This part is the outer face of a server card, the lid of its air duct and the grip by which a gloved technician pulls the 1.2 kg card up. Measure x from the board's bracket end, y from its finger tips, z from its component face. It may fill x −1.04 to 266.7, y 12.75 to 111.15, up to z 34.8, and meets a frame at z 9.4.

Four M2.5 screws from behind reach z 13.4 at (8.5, 17.7), (7, 103.2), (260, 17.7) and (260, 103.2). Two more, from an end panel at x −0.24, enter 4.5 mm deep at z 29.1, y 17.3 and 99.5. The part is lowered over a cooler filling x 16 to 220, y 18.4 to 106.9, up to z 32.4; its outlet fins run on to x 0.3 between y 20.65 and 96.15. A slot latch needs x 142 to 155.5 free up to y 16.1. No screw may show on face or top, and the finish must be even and hard-wearing. Volume: 100,000 a year.

The shape is one channel along its whole length, and the visible finish matters, so it is extruded in 6063, milled and anodised.

The face is 1.8 mm thick and clears the cooler by 0.6 mm, or 0.4 mm where the milled ports leave 0.2 mm stubs. The upper leg is 3 mm. The lower is 4.5 mm, because the latch's notch cuts 3.5 mm into it and 1 mm must remain to close the duct.

Lips 4 mm thick at the legs' feet take the four screws from behind. Two ports under the face take the end screws. The upper one's bore is extruded at tapping size, and a slit keeps the section open, so the die needs no hollow core. Lips and ports would foul the cooler, so they are milled away from x 14 to 226.

The lower port is extruded solid, without bore or slit, and its 2.05 mm hole is drilled 6 mm deep from the end panel's seat. An extruded bore would run the whole length and bite into the leg down to y 17.3 − 1.025 = 16.275, and the latch's notch comes up to y 16.25, so 0.025 mm would be left where 1 mm must remain. The drilled hole ends at x −0.24 + 6 = 5.76, far from the notch, and the leg keeps its 17.25 − 16.25 = 1 mm.

To keep fingers from slipping along the card, the top edge has 123 flutes, 0.3 mm deep at 2.16 mm pitch, cut with a 3 mm ball mill. The lower edge has the same row. The upward pull rests on a pinch of the smooth face.

The part in CadQuery (millimetres):

```python
"""Shroud."""

import math
import cadquery as cq

LENGTH, TOP, EDGE, FACE = 266.7, 111.15, 12.75, 34.8
KEY_X = 57.15
MIDDLE = 58.4  # of the vent, the GPU and the vapour chamber
BRACKET_T = 0.86
NOSE = KEY_X - 59.05 + BRACKET_T  # the card's x at the bracket's inner face
VENT_X = 17.65
SUNK = 0.8
VENT_SCREW_DX = 22.9
VENT_SCREW_DY = 82.2
VENT_SCREWS = [(VENT_X + i * VENT_SCREW_DX / 2, MIDDLE + j * VENT_SCREW_DY / 2) for i in (-1, 1) for j in (-1, 1)]
SEAT, RELIEF_TOP, RELIEF_R = NOSE + SUNK, 108, 6  # frame and shroud are cut back to where the sunk panel bears
M = 2.5
M_CORE = 2.05
END_THREAD = 5.2
END_DRILL = 6  # in the lower port
SEAM, FACE_T, TOP_LEG, LOW_LEG = 9.4, 1.8, 3, 4.5
LIP_T, LIP_W, PORT_D, PORT_SLIT = 4, 7.5, 5.2, 1.1
ROOM_START, ROOM_END, ROOM_W, ROOM_STUB = 14, 226, 12, 0.2  # lips and ports are cut away beside the cooler
FLUTES, FLUTE_PITCH, FLUTE_D, FLUTE_DEPTH = 123, 2.16, 3, 0.3
FLUTE_X = [(NOSE + LENGTH) / 2 + (i - (FLUTES - 1) / 2) * FLUTE_PITCH for i in range(FLUTES)]
NOTCH_X, NOTCH_W, NOTCH_DEPTH, NOTCH_ANGLE = 148.7, 15.2, 3.5, 30  # clears the PCIe CEM keep-out for the slot's latch
SHROUD_SCREWS = [(8.5, 17.7), (7, 103.2), (260, 17.7), (260, 103.2)]
LIP_THREAD, LIP_DRILL = 5.5, 7  # the lower holes run on into the leg

# The extrusion, in the card's y and z.
low, high, inner = EDGE + LOW_LEG, TOP - TOP_LEG, FACE - FACE_T
lip = SEAM + LIP_T
section = cq.Workplane("YZ", origin=(NOSE, 0, 0))
shroud = (
    section.polyline([
        (EDGE, SEAM), (EDGE + LIP_W, SEAM), (EDGE + LIP_W, lip), (low, lip),
        (low, inner), (high, inner), (high, lip), (high - LIP_W, lip),
        (high - LIP_W, SEAM), (TOP, SEAM), (TOP, FACE), (EDGE, FACE),
    ])
    .close()
    .extrude(LENGTH - NOSE)
    .edges("|X")
    .edges(cq.selectors.BoxSelector((NOSE, EDGE, lip - 0.1), (LENGTH, TOP, lip + 0.1)))
    .fillet(0.5)
)

for z, y in VENT_SCREWS[2:]:  # screw ports, the upper one open toward the duct
    r = PORT_D / 2
    port = (
        section.moveTo(y - r, inner)
        .lineTo(y - r, z)
        .threePointArc((y, z - r), (y + r, z))
        .lineTo(y + r, inner)
        .close()
        .extrude(LENGTH - NOSE)
    )
    shroud = shroud.union(port)
    if y > MIDDLE:  # a bore along the lower port would thin the leg at the latch's notch
        core = section.moveTo(y, z).circle(M_CORE / 2).extrude(LENGTH - NOSE)
        slit = (
            section.moveTo(y - r, z)
            .rect(PORT_D, PORT_SLIT)
            .extrude(LENGTH - NOSE)
        )
        shroud = shroud.cut(core).cut(slit)

# room for the cooler and the bracket's sunk panel
under = cq.Workplane("XY", origin=(0, 0, FACE - FACE_T - ROOM_STUB))
room = (
    under.pushPoints([((ROOM_START + ROOM_END) / 2, y) for y in (low + ROOM_W / 2, high - ROOM_W / 2)])
    .slot2D(ROOM_END - ROOM_START, ROOM_W)
    .extrude(-FACE)
)
relief = (
    under.moveTo(SEAT - 1.5 * RELIEF_R, RELIEF_TOP / 2)
    .rect(3 * RELIEF_R, RELIEF_TOP)
    .extrude(-FACE)
    .edges("|Z")
    .fillet(RELIEF_R)
)
shroud = shroud.cut(room).cut(relief)

rise, flank = FLUTE_D / 2 - FLUTE_DEPTH, NOTCH_DEPTH * math.tan(math.radians(NOTCH_ANGLE))
for first in (0, 1):  # every other flute, as neighbouring circles overlap
    flutes = (
        cq.Workplane("XY")
        .pushPoints([(x, y) for y in (TOP + rise, EDGE - rise) for x in FLUTE_X[first::2]])
        .circle(FLUTE_D / 2)
        .extrude(FACE)
    )
    shroud = shroud.cut(flutes)

notch = (
    cq.Workplane("XY")
    .polyline([
        (NOTCH_X - NOTCH_W / 2 - flank, EDGE),
        (NOTCH_X + NOTCH_W / 2 + flank, EDGE),
        (NOTCH_X + NOTCH_W / 2, EDGE + NOTCH_DEPTH),
        (NOTCH_X - NOTCH_W / 2, EDGE + NOTCH_DEPTH),
    ])
    .close()
    .extrude(FACE)
)
shroud = shroud.cut(notch)

lip_screws = cq.Workplane("XY", origin=(0, 0, SEAM)).pushPoints(SHROUD_SCREWS)
shroud = shroud.cut(lip_screws.circle(M / 2).extrude(LIP_THREAD))
shroud = shroud.cut(lip_screws.circle(M_CORE / 2).extrude(LIP_DRILL))

end_threads = (
    cq.Workplane("YZ", origin=(SEAT, 0, 0))
    .pushPoints([(y, z) for z, y in VENT_SCREWS[2:]])
    .circle(M / 2)
    .extrude(END_THREAD)
)
shroud = shroud.cut(end_threads)

z, y = VENT_SCREWS[2]  # the lower port is solid, so its hole is drilled
end_drill = cq.Workplane("YZ", origin=(SEAT, 0, 0)).moveTo(y, z).circle(M_CORE / 2).extrude(END_DRILL)
shroud = shroud.cut(end_drill)

result = shroud
```
